Design the body that joins guide, ball nut and table of a 100 mm linear module. x and y start at the carriage's middle, z at the bed.

- Four runner blocks, 34 wide and 64.4 long: tops at z 44, centres x ±120, y ±27, M4 threads ±13 from each centre.
- Profile: 93 wide inside up to z 57.5, 64 up to z 98, then a 40 wide slot up to z 108.
- Screw: 20 mm, axis z 71. Nut, its screws and its holder up to z 93 stay within x ±35, y ±30. Beyond x ±28 there are only screw heads, out to x 34 and y ±28.5.
- Nut holder: 36 long, top at z 104 and 34 wide there; M5 at x ±9, y ±9; a 6 mm dowel in the centre.
- Table: seats at z 123, M6 at x ±17 and ±51, y ±34; its recess is 80.1 wide.
- A strip support, 54 wide, sits at z 118 on M3 screws at x ±45.

Loads: 3,350 N along x; 1,400 Nm roll from the table in a crash. Length 340 at most. 120 a year.

Everything must pass through a 40 mm slot, so the section is a wide foot, a narrow neck and a wide head. I mill it in one piece from 6061, since a joint in the neck would sit in the load path.

The foot is 336 mm long and 91 wide. Lips 1.5 mm thick locate the runner blocks. The neck is 38 wide, 1 mm clear on each side. A channel 21.5 wide lets the screw through, and a pocket 74 × 66 makes room for the nut.

A cross groove 36.05 wide takes the holder's thrust, so its screws only clamp.

The head is 128 × 80 mm. The strip's tunnel leaves webs 9 mm thick. In a crash one screw row pulls 1,400 / 0.068 = 20.6 kN, 15 mm from the neck: 309,000 / (128 × 9² / 6) = 180 MPa. That is below the alloy's yield of about 275 MPa.

CAD program (build123d, mm):

```python
"""Slider."""

import math
from typing import NamedTuple
from build123d import *

PITCH = {3: 0.5, 4: 0.7, 5: 0.8, 6: 1.0, 35: 1.5}
CLEARANCE = {3: 3.4, 4: 4.5, 5: 5.5, 6: 6.6}
COUNTERBORE = {3: 6.5, 4: 8, 5: 9.5, 6: 11}
DRILL_POINT, LARGEST_DRILL = 140, 20  # larger holes are milled, and end flat
LEAD_IN = 0.5
DOWEL = 6
UP = (0, 0, 1)
DOWN = (0, 0, -1)


class Holes(NamedTuple):
    """Like holes that are drilled one way. kind: clear, tap, ream, flat or seat (a bored fit)."""
    kind: str
    d: float
    at: list  # where they enter
    way: tuple
    depth: float
    through: bool = False
    head_d: float = 0  # counterbore, or countersink if it has no depth
    head_depth: float = 0

    @property
    def core(self):
        """The drill: its diameter and the depth of its full width."""
        if self.kind == "tap":
            return round(self.d - PITCH[self.d], 2), self.depth + (0 if self.through else 1.7 * PITCH[self.d])
        if self.kind == "ream":
            return round(self.d) - 0.2, self.depth + (0 if self.through else 0.5)
        return self.d, self.depth


def clear(m, at, way, depth, sunk=0, head_d=None):
    return Holes("clear", CLEARANCE[m], at, way, depth, True, (head_d or COUNTERBORE[m]) if sunk else 0, sunk)


def tapped(m, at, way, grip):
    """Blind, for a screw that goes in by grip."""
    return Holes("tap", m, at, way, round(grip + 1.6 * PITCH[m], 1))


def tapped_through(m, at, way, depth):
    return Holes("tap", m, at, way, depth, True)


def grid(xs, ys, zs):
    return [(x, y, z) for x in xs for y in ys for z in zs]


def both(v):
    return (-v, v)


def mouths(holes, down=0.0):
    """A place at each hole, down below its mouth, with z pointing out of it."""
    out = -Vector(holes.way)
    return [Plane(origin=Vector(p) - out * down, z_dir=out).location for p in holes.at]


def drill(*sets):
    """Cuts sets of holes into the part that is being built."""
    for h in sets:
        core_d, core_depth = h.core
        lead = {"ream": 0.3, "seat": LEAD_IN}.get(h.kind, 0)
        side = [(h.d / 2 + lead, 0), (h.d / 2, lead)] if lead else [(h.d / 2, 0)]
        if h.head_depth:
            side = [(h.head_d / 2, 0), (h.head_d / 2, h.head_depth), (h.d / 2, h.head_depth)]
        elif h.head_d:
            side = [(h.head_d / 2, 0), (h.d / 2, (h.head_d - h.d) / 2)]
        side.append((h.d / 2, h.depth))
        if h.kind in ("tap", "ream") and not h.through:
            tip = core_d / 2 / math.tan(math.radians(DRILL_POINT / 2)) * (core_d <= LARGEST_DRILL)
            side += [(core_d / 2, h.depth), (core_d / 2, core_depth), (0, core_depth + tip)]
        else:
            side.append((0, h.depth))
        cutter = Solid.revolve(Face(Wire.make_polygon([(0, 0, 0), *((r, 0, -z) for r, z in side)])), 360, Axis.Z)
        with Locations(*mouths(h)):
            add(cutter, mode=Mode.SUBTRACT)


def slab(xs, ys, zs, mode=Mode.ADD):
    """A box between three pairs of limits, in the part that is being built."""
    with Locations((sum(xs) / 2, sum(ys) / 2, sum(zs) / 2)):
        Box(abs(xs[1] - xs[0]), abs(ys[1] - ys[0]), abs(zs[1] - zs[0]), mode=mode)


class Guide(NamedTuple):
    """Two rails and four runner blocks. The rail at -y lies against a shoulder; the other is screwed tight while the carriage is run along it."""
    length: float
    row: float  # rails from the middle
    seat: float  # height of the rail seat
    spread: float  # runner blocks from the carriage's middle


BLOCK_W = 34
BLOCK_H = 24
BLOCK_ROW = 13
BIG_GUIDE = Guide(1230, 27, 20, 120)


def block_stations(g):
    return [x + dx for x in both(g.spread) for dx in both(BLOCK_ROW)]


SLIDER_L, SLIDER_W, SLIDER_END_TOP, SLIDER_TOP, SLIDER_NECK, SLIDER_CHANNEL = 336, 60, 88, 96, 38, (21.5, 82.5)
SLIDER_FLANGE, SLIDER_LIP, SLIDER_POCKET, SLIDER_POCKET_R = (91, 56), 2.5, (74, 66), 10.5  # flange: width, top; the lips that locate the runner blocks; room for the nut
HEAD_L, HEAD_W, HEAD_TOP = 128, 80, 123
SLIDER_FOOT = BIG_GUIDE.seat + BLOCK_H
HOLDER_L = 36
HOLDER_TOP = 104
TABLE_FOOT = 109
TUNNEL_W = 56
TUNNEL_FLOOR = 118
TABLE_BOLTS = ((-51, -17, 17, 51), both(34))
HOLDER_BOLTS, BRIDGE_BOLTS = (both(9), both(9)), (both(45), [0])
SLIDER_INNER_SCREWS = clear(4, grid(block_stations(BIG_GUIDE), both(BIG_GUIDE.row - BLOCK_ROW), [SLIDER_END_TOP]), DOWN, SLIDER_END_TOP - SLIDER_FOOT, 4)
SLIDER_OUTER_SCREWS = clear(4, grid(block_stations(BIG_GUIDE), both(BIG_GUIDE.row + BLOCK_ROW), SLIDER_FLANGE[1:]), DOWN, SLIDER_FLANGE[1] - SLIDER_FOOT, 7)
SLIDER_HOLDER_SCREWS = clear(5, grid(*HOLDER_BOLTS, [TUNNEL_FLOOR]), DOWN, TUNNEL_FLOOR - HOLDER_TOP, 5.5)
SLIDER_HOLES = [SLIDER_INNER_SCREWS, SLIDER_OUTER_SCREWS, SLIDER_HOLDER_SCREWS, Holes("ream", DOWEL, [(0, 0, HOLDER_TOP)], UP, 9),
                tapped_through(6, grid(*TABLE_BOLTS, [HEAD_TOP]), DOWN, HEAD_TOP - TABLE_FOOT), tapped(3, grid(*BRIDGE_BOLTS, [TUNNEL_FLOOR]), DOWN, 8)]

with BuildPart() as p:
    slab(both(SLIDER_L / 2), both(SLIDER_FLANGE[0] / 2), (SLIDER_FOOT - SLIDER_LIP, SLIDER_FLANGE[1]))
    slab(both(SLIDER_L / 2), both(BIG_GUIDE.row + BLOCK_W / 2), (SLIDER_FOOT - SLIDER_LIP, SLIDER_FOOT), Mode.SUBTRACT)  # the runner blocks lie against its lips
    slab(both(SLIDER_L / 2), both(SLIDER_W / 2), (SLIDER_FOOT, SLIDER_END_TOP))
    slab(both(HEAD_L / 2), both(SLIDER_W / 2), (SLIDER_END_TOP, SLIDER_TOP))
    slab(both(HEAD_L / 2), both(SLIDER_NECK / 2), (SLIDER_TOP, TABLE_FOOT))
    slab(both(HEAD_L / 2), both(HEAD_W / 2), (TABLE_FOOT, HEAD_TOP))
    slab(both(HEAD_L / 2), both(TUNNEL_W / 2), (TUNNEL_FLOOR, HEAD_TOP), Mode.SUBTRACT)  # tunnel for the strip
    slab(both(SLIDER_L / 2), both(SLIDER_CHANNEL[0] / 2), (SLIDER_FOOT, SLIDER_CHANNEL[1]), Mode.SUBTRACT)  # way for the ball screw
    with BuildSketch(Plane.XY.offset(SLIDER_FOOT)):
        RectangleRounded(*SLIDER_POCKET, SLIDER_POCKET_R)  # room for the nut
    extrude(amount=SLIDER_TOP - SLIDER_FOOT, mode=Mode.SUBTRACT)
    slab(both(HOLDER_L / 2 + 0.025), both(HEAD_W / 2), (SLIDER_TOP, HOLDER_TOP), Mode.SUBTRACT)  # takes the holder's thrust
    drill(*SLIDER_HOLES)

result = p.part
```
